- Carries two folding propeller blades on a drone motor. 480 a year.
- Datum: the motor's top face, on its axis.
- Motor: a 4 mm shaft end stands 4 mm high; two M3 threads lie 6 mm either side of it.
- Each blade reaches 210.5 mm from its pivot; the turning disc must be 457 mm. The blade root is 15 mm round, runs on 15 mm wide to 11 mm from the pivot, and is 5 mm thick.
- With two 0.5 mm washers and 0.7 mm for a spring washer, each root sits between this piece and a flat cap above. An M3 screw through a 5 mm bush is its pivot.
- Blades must fold 90° either way, and stop soon after.
- Loads at 5,800 rpm: about 530 N outward from each 15 g blade, 1.0 N m of torque, 35 N of thrust.
- Outdoors, with constant vibration.

The disc fixes the pivots: 457 / 2 − 210.5 = 18 mm from the axis. I mill the hub from 7075, for a wide margin against fatigue, with shaft bore and pivot holes made in one set-up so that the blades run true.

Each arm of the hub is 16 mm wide and 4 mm thick. Beside the 3 mm pivot hole 13 × 4 = 52 mm² remains. Even if the hub took all 530 N without the cap's help, that is 10 MPa of tension. The middle of the blade root lies 5 mm above the middle of the arm, so the pull would also bend the arm: 530 × 5 / (13 × 4² / 6) = 76 MPa. Together that is 87 MPa, against a fatigue strength of about 160 MPa for 7075.

A middle block rises to 10.7 mm: 4 for the arm and 6.7 for root, washers and spring. The cap rests on it, so the screws clamp metal and the blades stay free to swing.

The block is 20.6 mm long, which leaves 0.2 mm to the round blade roots. It is 20 mm wide, so the straight side of a blade's root meets it at 91.5°. Two 3.2 mm holes pass the motor screws.

The part in CadQuery (millimetres):

```python
"""Hub."""

import cadquery as cq

SHAFT_D = 4
PROP_SCREW_X = 6
HUB_W, HUB_T, HUB_BLOCK, HUB_BLOCK_R, PIVOT_X = 16, 4, (20.6, 20), 2, 18
BLADE_ROOT_T = 5
PROP_HOLE = 3.2
WASHER_T = 0.5
WAVE_GAP = 0.7
HUB_H = HUB_T + BLADE_ROOT_T + 2 * WASHER_T + WAVE_GAP
SIDES = (1, -1)

HUB_PIVOTS, HUB_SCREWS = [(side * PIVOT_X, 0) for side in SIDES], [(side * PROP_SCREW_X, 0) for side in SIDES]

edge = HUB_BLOCK[0] / 2 - HUB_BLOCK_R
flare = (
    cq.Workplane("XY")
    .polyline([
        (-edge - 6, -HUB_W / 2),
        (-edge, -HUB_BLOCK[1] / 2),
        (edge, -HUB_BLOCK[1] / 2),
        (edge + 6, -HUB_W / 2),
        (edge + 6, HUB_W / 2),
        (edge, HUB_BLOCK[1] / 2),
        (-edge, HUB_BLOCK[1] / 2),
        (-edge - 6, HUB_W / 2),
    ])
    .close()
    .extrude(HUB_T)
)

block = (
    cq.Workplane("XY", origin=(0, 0, HUB_T))
    .box(*HUB_BLOCK, HUB_H - HUB_T, centered=(True, True, False))
    .edges("|Z")
    .fillet(HUB_BLOCK_R + 0.5)
)

result = (
    cq.Workplane("XY")
    .slot2D(2 * PIVOT_X + HUB_W, HUB_W)
    .extrude(HUB_T)
    .union(flare)
    .union(block)
    .faces(">Z")
    .workplane(origin=(0, 0, HUB_H))
    .hole(SHAFT_D)
    .pushPoints(HUB_SCREWS)
    .hole(PROP_HOLE)
    .pushPoints(HUB_PIVOTS)
    .hole(3)
)
```
